At the rear of a robot's 3 mm ABS cover is an opening of 166 × 112 mm with 4 mm corners, through which a blower draws up to 40 m³/h. This part closes it, holds a 6 mm foam filter and comes off by hand, without a tool, each time the depot drains the machine through the opening. About 16 mm is free behind the cover's outer face, nothing may be fixed to the cover itself, and fingers must stay out. It is wiped with disinfectant and handled roughly; 300 a year.

Louvres, catches, a filter frame and a finger grip in one piece would need a mould with slides. At 300 a year I sinter it in nylon, which also bends many times without cracking.

The face is 171 × 117 mm and 1.5 mm thick, so it laps 2.5 mm over the opening. Its 4.5 mm gaps at 7 mm pitch keep fingers out and open 8450 mm², enough for 1.3 m/s at full flow.

A wall 12 mm deep goes into the opening with 0.4 mm of play and grips the foam. On each side a barb catches 0.8 mm behind the cover. A slit 64 mm long parts the wall from the face there, so the barb sits on a beam held at both ends and bends with less than 1% strain. Sloped backs let the barbs go at a pull.

For that pull there is a pocket, 54 × 15 mm at the face, which runs 5 mm further down behind it for a fingertip to hook.

CAD program (CadQuery, mm):

```python
"""Grille. Filter cover: three fields of louvres, a finger pocket, and a wall with barbs that catch behind the shell."""

import math

import cadquery as cq

WALL = 3
VENT_W, VENT_H, VENT_Z, VENT_R = 166, 112, 402, 4
FIELD_W, FIELD_X, MIDDLE_W = 49, 54.5, 46
LOUVRE_Z, LOUVRE_PITCH, LOUVRE_GAP, LOUVRES, MIDDLE_LOUVRES = 352.5, 7, 4.5, 14, 11
GRIP_W, GRIP_H, GRIP_Z = 54, 15, 447
GRIP_HOOK = 5  # the pocket goes on down behind the face, for a fingertip to pull on
GRILLE_DEPTH, GRILLE_WALL, GRILLE_LAP = 12, 1.5, 2.5
GRILLE_PLAY, BARB_CATCH = 0.4, 0.8

width, height, grip = VENT_W - 2 * GRILLE_PLAY, VENT_H - 2 * GRILLE_PLAY, GRIP_Z - VENT_Z
side, tip = width / 2, VENT_W / 2 + BARB_CATCH


def rounded_plate(w, h, r, depth):
    return cq.Workplane("XY").rect(w, h).extrude(depth).edges("|Z").fillet(r)


grille = rounded_plate(VENT_W + 2 * GRILLE_LAP, VENT_H + 2 * GRILLE_LAP, VENT_R + GRILLE_LAP, GRILLE_WALL)
wall = rounded_plate(width, height, VENT_R, -GRILLE_DEPTH).cut(
    rounded_plate(width - 2 * GRILLE_WALL, height - 2 * GRILLE_WALL, VENT_R - GRILLE_WALL, -GRILLE_DEPTH)
)
# barbs; their 60 degree ramps let go at about 20 N
barb = (
    cq.Workplane("XZ")
    .polyline([(side - 1, -WALL + 0.1), (side - 1, -WALL - 6), (side, -WALL - 6), (tip, -WALL - 1.3), (tip, -WALL - 0.6), (side, -WALL + 0.1)])
    .close()
    .extrude(8, both=True)
)
grille = grille.union(wall).union(barb).union(barb.mirror("YZ"))

# slits leave each barb on a beam that can bend
grille = grille.cut(cq.Workplane("XY").rect(VENT_W + 2, 64).extrude(-2.5))

grip_y = grip - GRIP_HOOK / 2
grille = grille.union(
    cq.Workplane("XY", origin=(0, grip_y, GRILLE_WALL))
    .rect(GRIP_W + 2 * GRILLE_WALL, GRIP_H + GRIP_HOOK + 2 * GRILLE_WALL)
    .extrude(-GRILLE_DEPTH - GRILLE_WALL)
)
grille = grille.cut(
    cq.Workplane("XY", origin=(0, grip_y, -0.5))
    .rect(GRIP_W, GRIP_H + GRIP_HOOK)
    .extrude(-(GRILLE_DEPTH - GRILLE_WALL - 0.5))
)
top, bottom = GRIP_W / 2, GRIP_W / 2 - GRIP_H / math.tan(math.radians(75))
grille = grille.cut(
    cq.Workplane("XY", origin=(0, grip, 0))
    .polyline([(-top, GRIP_H / 2), (-bottom, -GRIP_H / 2), (bottom, -GRIP_H / 2), (top, GRIP_H / 2)])
    .close()
    .extrude(GRILLE_WALL, both=True)
)

for x, w, count in ((-FIELD_X, FIELD_W, LOUVRES), (0, MIDDLE_W, MIDDLE_LOUVRES), (FIELD_X, FIELD_W, LOUVRES)):
    grille = grille.cut(
        cq.Workplane("XY")
        .pushPoints([(x, LOUVRE_Z - VENT_Z + k * LOUVRE_PITCH) for k in range(count)])
        .rect(w, LOUVRE_GAP)
        .extrude(GRILLE_WALL)
    )

result = grille
```
